- Closes the right flank of a robot's forearm over a running belt, and carries two user sockets.
- Datum: roll axis x, wrist axis at x 310, y left, z up; mm.
- Seat: flank at y −40 under a 1.2 mm gasket, to be squeezed to 1 mm. Its outline is ±50 high at x 92, ±47.5 at x 310, then a half round of R47.5. The elbow turns behind x 90.
- M4 threads at (x, z): (352, 0), (307, ±42), (227, ±42), (106, ±44.5).
- To be cleared: belt 6 wide at y −48.5, from (166, −10) to (310, 0), on pulleys up to Ø28; at (166, −10) the motor's pulley to y −57 and its shaft to y −59; at the wrist the pulley's end screw to y −52.5; motor end Ø36 to y −44 at (210, −10).
- Two M8 panel sockets, put in from inside, must face forward near x 196, at z 20 and 34.
- IP40, indoors, handled in service. 600 a year.

The cover carries little load but has a shape that follows the parts beneath it, so it is moulded in ABS with 2 mm walls, down to 1.5 mm round the screw notches, and pulled straight off sideways.

It bulges to 68 mm from the middle plane over the motor shaft and falls to 57 mm at the wrist. There its inside still stands 2.5 mm clear of the pulley's end screw. A recess behind the wrist gives a forward-facing step for the two sockets, and its ledge stays above the belt.

The socket holes, 8.2 mm, lie across the direction of pull. Moulding them would take a slide in the tool; for 600 covers a year a drill jig is cheaper.

Each screw sits in a notch that is open to the rim, on a 4 mm floor. Under it a foot 7.5 mm across passes 1 mm through the gasket and stands on the metal. The feet set the squeeze, as long as the screws are tightened to no more than 0.4 N m. By torque = 0.2 × force × 4 mm that is 500 N a screw: 22 MPa under its head and 18 MPa in the foot, where ABS yields at about 40 MPa. The 3 N m usual for a steel M4 screw would crush both. Inside corners between walls have a 1 mm radius.

The model, in FreeCAD:

```python
"""Right forearm cover."""

import math
import FreeCAD as App
import Part
from FreeCAD import Vector

WRIST = (310, 0)
CLEARANCE = {3: 3.4, 4: 4.5, 5: 5.5, 6: 6.6, 8: 9, 12: 13.5}
FOREARM_REAR = 92
FOREARM_HALF = 40
GASKET_GAP = 1
COVER_FOOT = 7.5
FOREARM_COVER_WALL = 2
COVER_FILLET = FOREARM_COVER_WALL / 2  # in the inside corners of the forearm covers
FOREARM_COVER_ROWS = [(92, 50, 44.5, 31, 57), (150, 49.5, 52, 33, 68), (197, 48.5, 54, 39, 68), (244, 48, 53, 41, 60), (290, 47.5, 52.5, 42, 57),
                      (310, 47.5, 52.5, 42, 57)]
RECESS_X, RECESS_Y, STEP_LEAN = (197, 264), 48, 7
RECESS_Z = 12.5  # on the right it clears the J6 belt
FOREARM_SCREWS = [(352, 0), (307, 42), (307, -42), (227, 42), (227, -42), (106, 44.5), (106, -44.5)]
LEFT = App.Rotation(Vector(1, 0, 0), -90)
ORIGIN = (0, 0)


def left(point, y, angle):
    return App.Placement(Vector(point[0], y, point[1]), LEFT * App.Rotation(Vector(0, 0, 1), -angle))


def polar(centre, radius, angle):
    return centre[0] + radius * math.cos(math.radians(angle)), centre[1] + radius * math.sin(math.radians(angle))


def outline_of(points, radii):
    """A closed outline with its corners rounded; a radius of 0 leaves a corner sharp."""
    corners = []
    for k, (point, radius) in enumerate(zip(points, radii)):
        if not radius:
            corners.append((point, None, point))
            continue
        a = (points[k - 1] - point).normalize()
        b = (points[(k + 1) % len(points)] - point).normalize()
        half = a.getAngle(b) / 2
        length = radius / math.tan(half)
        middle = (a + b).normalize() * (radius / math.sin(half) - radius)
        corners.append((point + a * length, point + middle, point + b * length))
    edges = []
    for k, (start, middle, end) in enumerate(corners):
        edges.append(Part.LineSegment(corners[k - 1][2], start).toShape())
        if middle is not None:
            edges.append(Part.Arc(start, middle, end).toShape())
    return Part.Wire(edges)


def lean(length, angle):
    return length * math.tan(math.radians(angle))


SCREW_WELL, SCREW_FLOOR = 9, 4


def notch_outline(r, flare, z):
    x, y = touch = polar(ORIGIN, r, 90 + flare)
    far_x, far_y = polar(touch, 25, flare)
    return Part.Wire([
        Part.LineSegment(Vector(far_x, far_y, z), Vector(x, y, z)).toShape(),
        Part.Arc(Vector(x, y, z), Vector(-r, 0, z), Vector(x, -y, z)).toShape(),
        Part.LineSegment(Vector(x, -y, z), Vector(far_x, -far_y, z)).toShape(),
        Part.LineSegment(Vector(far_x, -far_y, z), Vector(far_x, far_y, z)).toShape(),
    ])


def screw_notch(grow, flare, floor, floor_r=0):
    """A drafted notch round a screw's head, open along x."""
    r = SCREW_WELL / 2 + grow
    notch = Part.makeLoft([notch_outline(r, flare, floor), notch_outline(r + lean(46, 3), flare, floor + 46)], True, True)
    if floor_r:
        edges = [e for e in notch.Edges if abs(e.CenterOfMass.z - floor) < 1e-3]
        edges.sort(key=lambda e: e.CenterOfMass.x)
        notch = notch.makeFillet(floor_r, edges[:-1])
    return notch


def with_screw_wells(outer, room, screws, wall, corner_screws=(), floor_r=0):
    """Notches the rim for each screw head, and gives the notch a wall on the inside. The x of each screw's place points at the rim."""
    flares = [(at, 45 if k in corner_screws else 8) for k, at in enumerate(screws)]
    outside = outer.cut([screw_notch(0, flare, SCREW_FLOOR, floor_r).transformed(at.toMatrix()) for at, flare in flares])
    inside = room.cut([screw_notch(0.6 * wall, flare, -1).transformed(at.toMatrix()) for at, flare in flares])
    return outside, inside


FOREARM_SEAM = FOREARM_HALF + GASKET_GAP


def forearm_cover_section(row, wall):
    """Reaches 1 below the seam, where the body is trimmed."""
    x, rim, shoulder, flat, face = row
    rim, flat, face, shoulder = rim - wall, flat - wall / 2.5, face - wall, shoulder - wall / 2.5
    upper = [(FOREARM_SEAM - 1, rim + lean(1, 3)), (shoulder, rim - lean(shoulder - FOREARM_SEAM, 3)), (face, flat)]
    points = [Vector(x, y, -z) for y, z in upper] + [Vector(x, y, z) for y, z in reversed(upper)]
    r = 5 - wall
    return outline_of(points, (0, r, r, r, r, 0))


def socket_recess(wall):
    """A step, a ramp and a ledge; their hollow corners are rounded."""
    (step, run_out), face = RECESS_X, FOREARM_COVER_ROWS[-1][-1]
    plan = [(step - wall, RECESS_Y - wall), (2 * run_out - step, 2 * face - RECESS_Y - wall), (step - wall - lean(30, STEP_LEAN), RECESS_Y + 30)]
    ledge = [Vector(x, y, RECESS_Z - wall - lean(y - RECESS_Y, 2)) for x, y in plan]
    recess = Part.Face(Part.makePolygon(ledge + ledge[:1])).extrude(Vector(0, 0, 60))
    if not wall:
        corner = ledge[0]
        edges = [e for e in recess.Edges if any((v.Point - corner).Length < 1e-4 for v in e.Vertexes)]
        recess = recess.makeFillet(COVER_FILLET, edges)
    return recess


def forearm_cover_body(wall):
    sections = [forearm_cover_section(row, wall) for row in FOREARM_COVER_ROWS]
    lofts = [Part.makeLoft(stretch, True, False, False, 8) for stretch in (sections[:2], sections[1:3], sections[2:5], sections[4:])]
    upper_half = Part.Face(sections[-1]).common(Part.makeBox(2, 100, 100, Vector(WRIST[0] - 1, 0, 0))).Faces[0]
    nose = upper_half.revolve(Vector(WRIST[0], 0, 0), Vector(0, 1, 0), 180)
    body = lofts[0].multiFuse(lofts[1:] + [nose])

    # the rim and the drafted rear wall
    rear = FOREARM_REAR + 0.2 + wall
    trim = Part.makePolygon([
        Vector(rear + lean(1, 2), FOREARM_SEAM, -100),
        Vector(500, FOREARM_SEAM, -100),
        Vector(500, 80, -100),
        Vector(rear + lean(81 - FOREARM_SEAM, 2), 80, -100),
        Vector(rear + lean(1, 2), FOREARM_SEAM, -100),
    ])
    body = body.common(Part.Face(trim).extrude(Vector(0, 0, 200)))
    return body.cut(socket_recess(wall)).removeSplitter()


def wall_corners(room, rim):
    """The edges of a cover's room where two walls meet at more than 25 degrees."""
    normals = {}
    for face in room.Faces:
        if face.isSame(rim):
            continue
        for edge in face.Edges:
            u, v = face.Surface.parameter(edge.discretize(3)[1])
            normals.setdefault(edge.hashCode(), (edge, []))[1].append(face.normalAt(u, v))
    return [edge for edge, pair in normals.values() if math.degrees(pair[0].getAngle(pair[-1])) > 25]


notches = [left(point, FOREARM_SEAM, angle) for point, angle in zip(FOREARM_SCREWS, (0, 90, -90, 90, -90, 135, -135))]
outer, room = with_screw_wells(forearm_cover_body(0), forearm_cover_body(FOREARM_COVER_WALL), notches, FOREARM_COVER_WALL, (5, 6), COVER_FILLET)
room = room.makeFillet(COVER_FILLET, wall_corners(room, min(room.Faces, key=lambda f: f.CenterOfMass.y)))
cover = outer.cut(room).mirror(Vector(0, 0, 0), Vector(0, 1, 0))

# A foot under each screw passes through the gasket and sets its squeeze.
OUTWARD = Vector(0, -1, 0)
screws = [Vector(x, -FOREARM_HALF, z) for x, z in FOREARM_SCREWS]
cover = cover.multiFuse([Part.makeCylinder(COVER_FOOT / 2, GASKET_GAP, at, OUTWARD) for at in screws])
cover = cover.cut([Part.makeCylinder(CLEARANCE[4] / 2, GASKET_GAP + SCREW_FLOOR, at, OUTWARD) for at in screws])

# The data sockets sit on the step of the recess, which leans by its draft.
step_turn = App.Rotation(Vector(0, 0, 1), -STEP_LEAN)
front = step_turn.multVec(Vector(1, 0, 0))
for z in (20, 34):
    socket = Vector(RECESS_X[0], -RECESS_Y, z) + step_turn.multVec(Vector(-3, -9.5, 0))
    cover = cover.cut(Part.makeCylinder(8.2 / 2, 6, socket, front))

result = cover
Part.show(result)
```
